Lower half of the watertight body of a 12.7 kg robotic mower; the running gear hangs on it. Datum: floor under the rear axle's middle, x forward, z up, mm.

- Upper half: meets at z 166; x −94 to 478, 330 wide behind, 172 in front.
- Wheel drives: axis x 0, z 126; faces y ±174; spigot 45.7; screws 54 × 44; 15 N m.
- Caster bushes, 14 diameter: x 389, y ±151, at z 126 and 166; 125 N knock at z 48.
- Cutter: 92 hole for its bellows at x 210, z 124; 8 mm rods at x 173, y ±64, from z 97; guard rises to z 87.
- Battery 70 × 80 × 92, from below at x −20. Service opening at x 342.
- Dock contacts: x 446, y ±9, z 91; their holder's screws x 461, y ±27; two clips for their cables, on seats at z 111, screws 4.2 × 13 at x 335, y −61 and x 180, y −103.5. Camera: nose, z 137.
- Board carrier: x −60 and 38, y ±82. Lift frame: x 110, y ±44; x 210, y ±78.
- One-hand carrying at the rear; a touch strip on the handle, screws y ±54, its lead through the rear wall at y −54, z 135.
- Hosed; 15,000 a year.

One piece has to hold wheels, casters, cutter and battery in line and keep water out. I mould it in glass-filled PP with 3 mm walls, 3° of draft on the tub and ribs where loads enter.

The floor has two levels. Behind, it drops to z 69 for the 92 mm battery, which slides into a walled well. Ahead it stays at z 91, which clears the guard by 4 mm. Round the cutter it rises as an inverted cup to the 92 mm hole.

The motor seats face sideways, so side slides form them; each has a groove for an O-ring. The caster sockets stand on ribbed arms. A 125 N knock at z 48 puts about 125 × 115.5 / 35 = 412 N on the lower bush, or 4.5 MPa on its 14 × 6.5 seat.

The handle is a 14 × 24 bar, cored from below, with 38 mm for fingers. A groove 5 mm deep round the rim takes the seal.

The front cable clip's screw hole, at x 335, y −61, stands over the recess for the service hatch, which rises there to z 95.4. If it ran down to z 94, as the other clip's does, a 3 mm hole would open outside the hatch's gasket and let water in. So it ends at z 98.4: this leaves 3 mm of floor, and the screw's tip stops at z 100.4.

The model, in CadQuery:

```python
"""Lower chassis."""

import math
import cadquery as cq

AXLE_Z = 126
WALL, RIB = 3, 2.2
PILOT = 3.3
BOSS_D = 9
SMALL_PILOT = 2.3
SLANT_CLEAR = 3.8
LARGE_SEAL = (4, 1.5)
SQUEEZED = 0.8  # an O-ring's height in its recess, over its cord
FACE_GROOVE = (45.7, 50.8, 1.5)
SEAT = 7  # the depth of a moulded press seat
TUB_PLAN = [(478, 86, 24), (352, 90, 30), (292, 148, 30), (106, 150, 40), (72, 165, 40), (-94, 165, 40)]  # at the rim: x, y, radius
HOUSING_Z, FLOOR_Z, RIM_Z, TUB_DRAFT, TUB_ROUND = 69, 91, 166, 3, 10
HOUSING_RAMP, HOUSING_CHAMFER = (52, 88), [(54, 126), (26, 160)]
FLANGE_Z = 158
FLANGE = 7.2
GROOVE = 4.6
GROOVE_DEPTH = 5
RIM_SCREWS = [(489, 42), (450, 98), (352, 106), (298, 152), (226, 160), (154, 161), (66, 176), (-52, 176), (-105, 120), (-105, 36)]
HATCHES, HATCH_SIZE, HATCH_OPENING, HATCH_SCREW = [(-20, HOUSING_Z), (342, FLOOR_Z)], (102, 124), (73, 83), (41, 54)  # x, z of each
HATCH_GAP = 1.4
HATCH_SEAT = 1.5
PRY_SLOT = (9, 3.5)
HANDLE_X, HANDLE_Y, HANDLE_Z, HANDLE_CELLS = (-143, -129), 68, (88, 112), 10
GRIP_BEND = 0.8
GRIP_LEAD_Z = 135
GRIP_AT = (sum(HANDLE_X) / 2, HANDLE_Y * (1 - 2 / HANDLE_CELLS), HANDLE_Z[1] + GRIP_BEND)  # the screws of the handle's touch strip
BATTERY_WELL = 52
CLIP_D = 5
CLIP_HOLE = CLIP_D / 2 + 8
LOOM_CLIPS, LOOM_Z = [(330, -70, 62), (180, -114, 90)], FLOOR_Z + 20  # x, y and turn
FLOOR_RIBS = (150, 210, 270)
CARRIER_LEGS = [(-60, 82), (38, 82)]
LEG_SEAT = 14
LEAD_GROMMET = (6.4, 1.5)  # its hole and its bore
PAD_Y = 174
PAD_BORE = 46
PAD_SCREW = (27, 22)
CASTER_X = 389
CASTER_Y = 151
SOCKET_Z, SOCKET_D = 126, 20
ARM_PLAN, ARM_ROOTS = [(326, 110), (352, 84), (452, 82), (452, 92), (CASTER_X + 4, CASTER_Y + 26, 14)], [(338, 97), (CASTER_X, 83), (438, 81)]
ARM_WALL = 12
BUSH_L = SEAT
BUSH_FLANGE_T = 1.5
CASTER_BUSH = (10.2, 14, 18)
DISC_X = 210
CUT_RANGE = (20, 65)
WELL_R, WELL_TOP, WELL_HOLE_R = 60, 124, 46  # the room for the bellows
ROD_R, ROD_ANGLE, ROD_D, ROD_Z, GUIDE_Z = 74, 120, 8, (97, 218), (95, 138)  # the rods stand halfway from the cutter's axis to its lead screw, so that it can't jam on them
GUIDE_AT = (ROD_R * math.cos(math.radians(ROD_ANGLE)), ROD_R * math.sin(math.radians(ROD_ANGLE)))
ROD_AT = (DISC_X + GUIDE_AT[0], GUIDE_AT[1])
ROD_SEAT_Z = CUT_RANGE[0] + GUIDE_Z[0] - BUSH_FLANGE_T
BRIDGE_LEGS = [(110, 44), (DISC_X, 78)]
CONTACT_Y = 9
CONTACT_X = (437, 446, 481)
HOLDER_SCREW = (461, 27)
POD_Z = 137
POD_SCREW_Y = 27
POD_LEAD = 15


def level(half, z):
    return [(p[0], p[1], z) for p in half]


def mitre(before, after, along, wall):
    """How far a corner moves when the faces before and after it move inward by wall."""
    m, n = (along.cross(way).normalized() for way in (before, after))
    return (m + n) * (wall / (1 + m.dot(n)))


def outline(points, grow=0.0):
    """A closed outline in plan through corners x, y or x, y, radius, taken anticlockwise and moved outward by grow."""
    edges, ends, count = [], [], len(points)
    for k, point in enumerate(points):
        p, a, b = (cq.Vector(*points[j % count][:2]) for j in (k, k - 1, k + 1))
        into, out = (p - a).normalized(), (b - p).normalized()
        turn = math.atan2(into.cross(out).z, into.dot(out))
        p = p + mitre(into, out, cq.Vector(0, 0, -1), grow)
        radius = max(point[2] + math.copysign(1, turn) * grow, 0.4) if len(point) > 2 else 0
        back = radius * math.tan(abs(turn) / 2)
        ends.append((p - into * back, p + (out - into).normalized() * (radius / math.cos(turn / 2) - radius), p + out * back, radius))
    for (a, m, b, radius), then in zip(ends, ends[1:] + ends[:1]):
        edges += ([cq.Edge.makeThreePointArc(a, m, b)] if radius else []) + [cq.Edge.makeLine(b, then[0])]
    return cq.Wire.assembleEdges(edges)


def paired(half):
    """An anticlockwise outline from its left half, given from the front to the back."""
    return list(half) + [(p[0], -p[1], *p[2:]) for p in half[::-1] if p[1]]


def oblong(x0, x1, y0, y1, radius=0):
    return [(x, y, radius) if radius else (x, y) for x, y in ((x1, y0), (x1, y1), (x0, y1), (x0, y0))]


def slab(points, z0, z1, draft=1.0, grow=0.0):
    """The outline at z0, drawn to z1; it narrows by draft on the way."""
    lean = abs(z1 - z0) * math.tan(math.radians(draft))
    sections = [outline(points, g).moved(cq.Location((0, 0, z))) for z, g in ((z0, grow), (z1, grow - lean))]
    return cq.Solid.makeLoft(sections, True)


def post(x, y, z0, z1, d, draft=1.0):
    """A round boss or hole of diameter d at z0 that narrows by draft toward z1."""
    high, at = abs(z1 - z0), cq.Vector(x, y, min(z0, z1))
    if not draft:
        return cq.Solid.makeCylinder(d / 2, high, at)
    low_r, top_r = d / 2, d / 2 - high * math.tan(math.radians(draft))
    if z1 < z0:
        low_r, top_r = top_r, low_r
    return cq.Solid.makeCone(low_r, top_r, high, at)


def boss(x, y, face, root, d):
    """A boss of diameter d at its face, with draft toward its root."""
    return post(x, y, face, root, d, -0.7)


def seal_recess(size):
    """For an O-ring round a screw; it is sunk into the face z = 0 toward +z."""
    bore, cord = size
    return post(0, 0, 0, SQUEEZED * cord, bore + 2.4 * cord, 0)


def rib(a, b, z0, z1, thick, draft=0.6):
    """A rib from a to b in plan, thick at its root z0."""
    a, b = cq.Vector(*a), cq.Vector(*b)
    side = (b - a).normalized().cross(cq.Vector(0, 0, thick / 2))
    return slab([(p.x, p.y) for p in (a + side, b + side, b - side, a - side)], z0, z1, draft)


def both(shape):
    return [shape, shape.mirror("XZ")]


def mirrored(points):
    return [(p[0], side * p[1], *p[2:]) for p in points for side in ((1, -1) if p[1] else (1,))]


def group(shapes):
    """Several shapes on one stack, to be joined or cut at once."""
    return cq.Workplane("XY").newObject(list(shapes))


def sideways(points, grow=0.0, reach=400):
    """An anticlockwise outline x, z or x, z, radius, carried right across the mower."""
    plane = cq.Plane(origin=(0, reach, 0), xDir=(1, 0, 0), normal=(0, -1, 0))
    return cq.Solid.extrudeLinear(outline(points, grow).moved(cq.Location(plane)), [], cq.Vector(0, -2 * reach, 0))


def rim_edges(part):
    """The edges round all the faces of part that look down."""
    edges = [e for f in part.faces().vals() if f.normalAt().z < -0.4 for e in f.Edges()]
    return [e for e in edges if sum(e.isSame(other) for other in edges) == 1]


def facing(x, y, z, way):
    """A place whose z axis points along way."""
    return cq.Location(cq.Plane(origin=(x, y, z), xDir=(0, 1, 0) if way[0] else (1, 0, 0), normal=way))


UP = (0, 0, 1)
AHEAD = (1, 0, 0)
BEHIND = (-1, 0, 0)
TUB = paired(TUB_PLAN)
TUB_LEAN = math.tan(math.radians(TUB_DRAFT))
POD_X = TUB_PLAN[0][0] - (RIM_Z - POD_Z) * TUB_LEAN
GRIP_LEAD = (TUB_PLAN[-1][0] + (RIM_Z - GRIP_LEAD_Z) * TUB_LEAN, -GRIP_AT[1], GRIP_LEAD_Z)
PADS = [facing(0, side * PAD_Y, AXLE_Z, (0, side, 0)) for side in (1, -1)]
PAD_SCREWS = [(a * PAD_SCREW[0], b * PAD_SCREW[1]) for a in (1, -1) for b in (1, -1)]
HATCH_SCREWS = [(a * HATCH_SCREW[0], b * HATCH_SCREW[1]) for a in (1, -1) for b in (1, -1)]
HATCH_RISE = WALL + HATCH_GAP
CONTACT_PLACES = [cq.Location((CONTACT_X[1], y, FLOOR_Z)) for y in (CONTACT_Y, -CONTACT_Y)]
LOOM_CLIP_PLACES = [cq.Location((x, y, LOOM_Z), (0, 0, 1), turn) for x, y, turn in LOOM_CLIPS]


def centred(size, radius, x=0):
    return oblong(x - size[0] / 2, x + size[0] / 2, -size[1] / 2, size[1] / 2, radius)


def housing_chamfer(wall):
    """What is taken off the rear housing's left front corner."""
    a, b = (cq.Vector(*p, HOUSING_Z) for p in HOUSING_CHAMFER)
    facet = cq.Plane(origin=a, xDir=b - a, normal=(b - a).normalized().cross(cq.Vector(UP)) - cq.Vector(0, 0, 1.2))
    block = slab(oblong(-90, 90, -90, 90), -wall, 60, 0).moved(cq.Location(facet))
    return block.intersect(slab(oblong(0, 100, 100, 200), HOUSING_Z - 1, FLOOR_Z + wall, 0))


def tub_body(wall=0.0):
    """The lower chassis's whole body, or the room in it."""
    below = [(-200, 30), (600, 30), (600, FLOOR_Z), (HOUSING_RAMP[1], FLOOR_Z, 14), (HOUSING_RAMP[0], HOUSING_Z, 14), (-200, HOUSING_Z)]
    tub = cq.Workplane(obj=slab(TUB, RIM_Z + wall, HOUSING_Z - 10, TUB_DRAFT, -wall * (1 - TUB_LEAN))).cut(group([sideways(below, wall)]))
    tub = tub.newObject(rim_edges(tub)).fillet(TUB_ROUND - wall)
    return (
        tub.cut(group(both(housing_chamfer(wall))))
        .cut(group([post(DISC_X, 0, WELL_TOP + wall, FLOOR_Z - 5, 2 * (WELL_R - 1 + wall), -1.5)]))
        .cut(group(slab(centred(HATCH_SIZE, 12, x), z - 2, z + HATCH_RISE + wall, 2, 0.6 + wall) for x, z in HATCHES))
    )


def handle_top():
    """All above the handle and its webs."""
    return sideways([(-200, HANDLE_Z[1]), (HANDLE_X[1], HANDLE_Z[1]), (TUB_PLAN[-1][0] - FLANGE - 1, FLANGE_Z), (600, FLANGE_Z), (600, 300), (-200, 300)])


def rod_seat(x, y, floor, mouth, play):
    """A guide rod's seat, and the tapered way into it."""
    step = floor + math.copysign(SEAT, mouth - floor)
    return post(x, y, step, floor, ROD_D + play, 0), post(x, y, step, mouth, ROD_D + play + 0.1, -0.6)


def bush_seats(x, y, low, top, d):
    """The seats of two bushes at the ends of a tube, and the passage between them."""
    return [post(x, y, top + 1, top - BUSH_L, d, 0), post(x, y, low, low + BUSH_L, d, 0), post(x, y, low + BUSH_L, top - BUSH_L, d - 0.6, 0.6)]


def rim_gussets(x, y):
    """Two webs from the wall to a rim screw's boss."""
    screw = cq.Vector(x, y, 0)
    vertex = cq.Vertex.makeVertex(x, y, 0)
    edge = min(outline(TUB).Edges(), key=lambda e: e.distance(vertex))
    if edge.geomType() == "CIRCLE":
        centre = edge.arcCenter()
        foot = centre + (screw - centre).normalized() * edge.radius()
    else:
        start, along = edge.startPoint(), edge.tangentAt(0)
        foot = start + along * (screw - start).dot(along)
    reach = (screw - foot).Length
    slant = sideways([(-3, FLANGE_Z - 26), (reach, FLANGE_Z - 4), (reach, FLANGE_Z), (-3, FLANGE_Z)], reach=10)
    place = cq.Location(cq.Plane(origin=foot, xDir=screw - foot, normal=UP))
    return [rib((-3, v), (reach, v), FLANGE_Z, FLANGE_Z - 26, 1.8).intersect(slant).moved(place) for v in (3.4, -3.4)]


def motor_pad():
    """A motor mount's seat, about the axle, its face at z = 0."""
    return (
        cq.Workplane(obj=boss(0, 0, 0, -15, PAD_BORE + 8))
        .union(group(boss(x, y, 0, -15, BOSS_D) for x, y in PAD_SCREWS))
        .union(group(rib((x, y), (0.72 * x, 0.72 * y), -15, -0.5, 2.6) for x, y in PAD_SCREWS))
    )


def make_lower_chassis():
    casters, rim_screws, holder_screws, rods = (mirrored(points) for points in ([(CASTER_X, CASTER_Y)], RIM_SCREWS, [HOLDER_SCREW], [ROD_AT]))
    hatch_screws = [(x + u, v, z + HATCH_RISE) for x, z in HATCHES for u, v in HATCH_SCREWS]
    leg_seats = mirrored(level(CARRIER_LEGS, HOUSING_Z) + level(BRIDGE_LEGS, FLOOR_Z))
    pad = motor_pad().val()
    chassis = tub_body().union(group([slab(TUB, FLANGE_Z, RIM_Z, 2, FLANGE)])).union(group(pad.moved(place) for place in PADS))

    # caster arms and the bosses round the rim
    chassis = chassis.union(group(both(slab(ARM_PLAN, FLANGE_Z, FLANGE_Z + WALL))))
    skirt = slab(ARM_PLAN, FLANGE_Z, FLANGE_Z - ARM_WALL).cut(slab(ARM_PLAN, FLANGE_Z, FLANGE_Z - ARM_WALL, -1, -2.4))
    chassis = chassis.union(group(both(skirt)))
    for x, y in ARM_ROOTS:
        chassis = chassis.union(group(both(rib((x, y), (CASTER_X + (x - CASTER_X) / 14, CASTER_Y - 3), FLANGE_Z, SOCKET_Z + 2, 3.2))))
    sockets = [post(x, y, FLANGE_Z, z, SOCKET_D + 1.4) for x, y in casters for z in (SOCKET_Z, RIM_Z)]
    chassis = chassis.union(group(sockets + [post(x, y, FLANGE_Z, z, BOSS_D + 0.6) for x, y in rim_screws for z in (FLANGE_Z - 6, RIM_Z)]))
    chassis = chassis.union(group(web for x, y in rim_screws if not ARM_PLAN[0][0] < x < ARM_PLAN[2][0] for web in rim_gussets(x, y)))

    # carrying handle
    web = rib((HANDLE_X[0] + 1, HANDLE_Y), (TUB_PLAN[-1][0] + 8, HANDLE_Y), FLANGE_Z, HOUSING_Z, 4.2, 0.5)
    web = web.intersect(sideways([(-150, HANDLE_Z[0]), (HANDLE_X[1], HANDLE_Z[0]), (-80, HOUSING_Z + 9), (-80, 170), (-150, 170)]))
    chassis = chassis.union(group([*both(web.cut(handle_top())), slab(oblong(*HANDLE_X, -HANDLE_Y - 3, HANDLE_Y + 3, 3), *HANDLE_Z[::-1])]))
    pitch = 2 * HANDLE_Y / HANDLE_CELLS
    cells = [oblong(HANDLE_X[0] + 2.4, HANDLE_X[1] - 2.4, k * pitch + 0.8, (k + 1) * pitch - 0.8, 1) for k in range(-HANDLE_CELLS // 2, HANDLE_CELLS // 2)]
    chassis = chassis.cut(group(slab(cell, HANDLE_Z[0] - 1, HANDLE_Z[1] - WALL) for cell in cells))
    chassis = chassis.union(group(post(x, y, z, z - 13, 6) for x, y, z in mirrored([GRIP_AT])))

    # the room inside, with the battery's well, bosses and ribs
    well = slab(centred(HATCH_OPENING, 6, HATCHES[0][0]), HOUSING_Z, HOUSING_Z + BATTERY_WELL, 0.6, WALL)
    bosses = [boss(x, y, z + 13.5, z, BOSS_D) for x, y, z in hatch_screws]
    bosses += [boss(x, y, z + LEG_SEAT, z, BOSS_D) for x, y, z in leg_seats]
    bosses += [boss(x, y, FLOOR_Z + 13, FLOOR_Z, BOSS_D) for x, y in holder_screws]
    bosses += [boss(x, y, ROD_SEAT_Z, FLOOR_Z, ROD_D + 6) for x, y in rods]
    bosses += [boss(CLIP_HOLE, 0, 0, FLOOR_Z - LOOM_Z, BOSS_D).moved(place) for place in LOOM_CLIP_PLACES]
    ribs = [rib((WELL_R + 1, 0), (WELL_R + 22, 0), FLOOR_Z, FLOOR_Z + 14, RIB).moved(cq.Location((DISC_X, 0, 0), (0, 0, 1), angle)) for angle in (30, 150, 210, 330)]
    ribs += [rib((x, side * 96), (x, side * 160), FLOOR_Z, FLOOR_Z + 18, RIB) for x in FLOOR_RIBS for side in (1, -1)]
    chassis = chassis.cut(tub_body(WALL).cut(group([well, *bosses, *ribs])))

    # the seal's groove, openings and screw holes
    groove = slab(TUB, RIM_Z + 1, RIM_Z - GROOVE_DEPTH, 2, GROOVE + 0.1).cut(slab(TUB, RIM_Z + 1, RIM_Z - GROOVE_DEPTH, -2, -0.1))
    chassis = chassis.cut(group([groove]))
    holes = [slab(centred(HATCH_OPENING, 6, x), z + 4, z + BATTERY_WELL + 2, -0.5) for x, z in HATCHES]
    holes += [post(DISC_X, 0, WELL_TOP - 1, WELL_TOP + WALL + 1, 2 * WELL_HOLE_R, 0)]
    holes += [post(x, y, RIM_Z + 1, FLANGE_Z - 7, PILOT + 0.15, 0.5) for x, y in rim_screws]
    holes += [post(x, y, z, z + 11.5, PILOT, 0.5) for x, y, z in hatch_screws]
    holes += [slab(centred(PRY_SLOT, 1, HATCHES[1][0] + HATCH_SIZE[0] / 2 + 3), FLOOR_Z - 1, FLOOR_Z + HATCH_SEAT)]
    holes += [post(x, y, z, z - 11, SMALL_PILOT, 0.5) for x, y, z in mirrored([GRIP_AT])]
    holes += [post(x, y, z + LEG_SEAT, z + 2.5, PILOT, 0.5) for x, y, z in leg_seats]
    clip_ends = FLOOR_Z + HATCH_RISE + WALL, FLOOR_Z + WALL  # the front clip stands over the service hatch's recess
    holes += [post(CLIP_HOLE, 0, 0, end - LOOM_Z, PILOT, 0.5).moved(place) for place, end in zip(LOOM_CLIP_PLACES, clip_ends)]
    holes += [post(x, y, FLOOR_Z, FLOOR_Z + 10.5, PILOT, 0.5) for x, y in holder_screws]
    holes += [hole for x, y in rods for hole in (*rod_seat(x, y, ROD_Z[0], ROD_SEAT_Z, -0.08), post(x, y, ROD_Z[0], FLOOR_Z + WALL, ROD_D - 2))]
    holes += [hole.moved(place) for place in CONTACT_PLACES for hole in (post(0, 0, -1, WALL + 1, 4.3, 0), seal_recess(LARGE_SEAL))]
    chassis = chassis.cut(group(holes))
    for x, y in casters:
        chassis = chassis.cut(group(bush_seats(x, y, SOCKET_Z, RIM_Z, CASTER_BUSH[1])))

    # the motors' bores with their O-ring recesses, the camera's holes, and the hole for the handle's lead
    bore = [post(0, 0, 0, -18, PAD_BORE, 0.5), post(0, 0, 0, -FACE_GROOVE[2], FACE_GROOVE[1], 0), *(post(x, y, 0, -11, PILOT, 0.5) for x, y in PAD_SCREWS)]
    chassis = chassis.cut(group(hole.moved(place) for place in PADS for hole in bore))
    pod_holes = [(0, POD_LEAD), (POD_SCREW_Y, SLANT_CLEAR), (-POD_SCREW_Y, SLANT_CLEAR)]
    chassis = chassis.cut(group(post(0, 0, 1, -WALL - 1, d).moved(facing(POD_X, y, POD_Z, AHEAD)) for y, d in pod_holes))
    return chassis.cut(group([post(0, 0, 1, -WALL - 1, LEAD_GROMMET[0], 0).moved(facing(*GRIP_LEAD, BEHIND))]))


result = make_lower_chassis()
```
